Design the hub that joins a tug's driven wheel to its half shaft; 240 are needed a year. Measured outwards from the shaft's shoulder, the shaft is 24.98 mm in diameter for 44 mm, with an 8 × 7 × 40 mm key, and then carries an M20 thread with a 37 mm washer and nut. The wheel's 4 mm disc must sit with its inner face 37 mm from the shoulder. It has a 60.3 mm centre hole and four 13.5 mm holes on a 100 mm circle, and is held by nuts from outside on M12 × 30 bolts with 26.6 mm flanged heads. Those bolts stay in the hub when the wheel comes off, and have a short unthreaded neck under the head. Each wheel carries 2 kN and up to 168 N m in both directions, on damp floors.

The key decides the material. It passes 168 / 0.0125 = 13.4 kN into the hub over about 32 × 3 mm, which is 140 MPa and reverses with every stop. I choose C45, turned in one piece and zinc plated against the damp.

The length is 46 mm, 2 mm more than the plain shaft, so the washer clamps the hub and not the shaft's end. A 60 mm spigot centres the wheel, so its bolts only clamp.

The flange is 128 mm across: the bolt heads reach 50 + 13.3 = 63.3 mm from the axis and seat fully. It is 12 mm thick. Its four holes are threaded M12, which keeps the bolts in place during a wheel change. Each is counterbored 12.5 mm wide and 4 mm deep from the back, since the neck under the head would otherwise jam in the thread before the head seats. The keyway is broached through.

The part in CadQuery (millimetres):

```python
"""Wheel hub."""

import cadquery as cq

WHEEL_X = 295
HUB_X = 256
RIM_DISC = 4
STUD_R = 50
HUB_KEYWAY = (8, 15.8)  # DIN 6885: width, and reach from the axis
STUD_RELIEF = (12.5, 4)
HUB_FACE, HUB_FLANGE, HUB_L, HUB_PILOT = WHEEL_X - RIM_DISC / 2 - HUB_X, 12, 46, 60


def half_section(*points):
    """Half the section of a round piece, from points (diameter, z)."""
    return cq.Workplane("XZ").polyline([(d / 2, z) for d, z in points]).close()


back = HUB_FACE - HUB_FLANGE
hub = half_section(
    (26, 0), (48, 0), (50, 1), (50, back), (128, back), (128, HUB_FACE), (HUB_PILOT, HUB_FACE), (HUB_PILOT, HUB_L - 1), (HUB_PILOT - 2, HUB_L),
    (26, HUB_L), (25, HUB_L - 0.5), (25, 0.5),
).revolve(360, (0, 0, 0), (0, 1, 0))
hub = hub.cut(cq.Workplane("XY").box(HUB_KEYWAY[1], HUB_KEYWAY[0], HUB_L, centered=(False, True, False)))

studs = cq.Workplane("XY").polarArray(STUD_R, 45, 360, 4)
hub = hub.cut(studs.circle(6).extrude(HUB_FACE))  # M12 on a 100 circle
hub = hub.cut(studs.circle(STUD_RELIEF[0] / 2).extrude(back + STUD_RELIEF[1]))

result = hub
```
